- Ties a robot's side panel to a post near the rear corner and, at four of six places, takes a screw from the back panel beside it.
- Datum in plan: the robot's middle, x outward, y forward.
- The panels' inner face there is an arc of radius 102 about (118.5, −158.5). The side panel starts at y −226.5; the back panel covers what lies behind y −228.
- The post's flat rear face is at y −226, with an M5 thread at x 132.
- The back panel's M4 screw enters square to the arc, where the outer face (radius 105) passes x 182.
- Three clips share a panel of about 12 N, plus knocks.
- The same piece must serve left and right: 4,800 a year.

The plan shape is the same at every height, so this is a natural extrusion. It is sawn into 50 mm lengths from 6063-T6, then drilled and tapped in a jig.

A curved band, 3 mm thick, follows the panels' inner face and leaves a thin glue line on the side panel. Where it runs on behind the back panel it thickens to 6 mm, which gives the M4 screw a thread one and a half diameters long. A flat 3 mm web reaches from the band to the post's rear face.

The hole for the post's M5 screw is 6.6 mm, so the panel can shift by 0.8 mm each way to even out its seams. Both holes lie at half length. Turned over, the same clip fits the other side, and one section covers all 4,800.

CAD program (FreeCAD, mm):

```python
"""Rear clip."""

import math
import FreeCAD as App
import Part
from FreeCAD import Vector

WALL = 3
BOND = 0.05
BACK = -274.5
CORNER_X = 223.5  # the corners' reach; the bowed sides stand 6 further out
BACK_R, BACK_CORNER_R = 750, 105
CAP_X = 132
EDGE_SCREW_X = 182
POST = (30, 15)
REAR_POST = (CAP_X, -218.5)
CLIP_L = 50
CLIP_T = 3
CLIP_BOSS = 6
CLEAR = {3: 3.4, 4: 4.5, 5: 5.5, 6: 6.6, 10: 10.5}

# centre of the rear corner's arc, tangent to the back's arc
REAR_X = CORNER_X - BACK_CORNER_R
REAR_C = Vector(REAR_X, BACK + BACK_R - math.sqrt((BACK_R - BACK_CORNER_R) ** 2 - REAR_X ** 2), 0)


def sin(degrees):
    return math.sin(math.radians(degrees))


def cos(degrees):
    return math.cos(math.radians(degrees))


def rod(place, way, d, length):
    """A cylinder centred on a place, to cut a hole with."""
    return Part.makeCylinder(d / 2, length, place - way * (length / 2), way)


def edge_screw(depth=0):
    """The place and direction of a screw near the back panel's edge, square to the rear corner."""
    x = EDGE_SCREW_X - REAR_C.x
    way = Vector(x, -math.sqrt(BACK_CORNER_R ** 2 - x ** 2), 0) * (1 / BACK_CORNER_R)
    return REAR_C + way * (BACK_CORNER_R - depth), way


def band(start, end, t=CLIP_T):
    """The strip of a clip that lies against the skin, between two angles from the back."""
    outer = BACK_CORNER_R - WALL - BOND
    inner = outer - t

    def point(r, a):
        return REAR_C + Vector(r * sin(a), -r * cos(a), -CLIP_L / 2)

    mid = (start + end) / 2
    wire = Part.Wire([
        Part.Arc(point(outer, start), point(outer, mid), point(outer, end)).toShape(),
        Part.LineSegment(point(outer, end), point(inner, end)).toShape(),
        Part.Arc(point(inner, end), point(inner, mid), point(inner, start)).toShape(),
        Part.LineSegment(point(inner, start), point(outer, start)).toShape(),
    ])
    return Part.Face(wire).extrude(Vector(0, 0, CLIP_L))


face = REAR_POST[1] - POST[1] / 2

# the tongue against the rear post, its free end rounded
tongue = Part.makeBox(200 - (CAP_X - 10), CLIP_T, CLIP_L, Vector(CAP_X - 10, face - CLIP_T, -CLIP_L / 2))
free_end = [e for e in tongue.Edges if e.CenterOfMass.x < CAP_X and abs(e.CenterOfMass.z) < 0.01]
tongue = tongue.makeFillet(0.5, free_end)
tongue = tongue.common(Part.makeCylinder(BACK_CORNER_R - WALL - 1, CLIP_L + 2, REAR_C - Vector(0, 0, CLIP_L / 2 + 1)))

# thicker where the edge screw bites
clip = band(29, 68, CLIP_T).multiFuse([band(29, 47, CLIP_BOSS), tongue]).removeSplitter()

screw, way = edge_screw(WALL + CLIP_BOSS / 2)
clip = clip.cut(rod(Vector(CAP_X, face, 0), Vector(0, 1, 0), CLEAR[6], 8))
clip = clip.cut(rod(screw, way, 4, CLIP_BOSS + 2))

result = clip
Part.show(result)
```
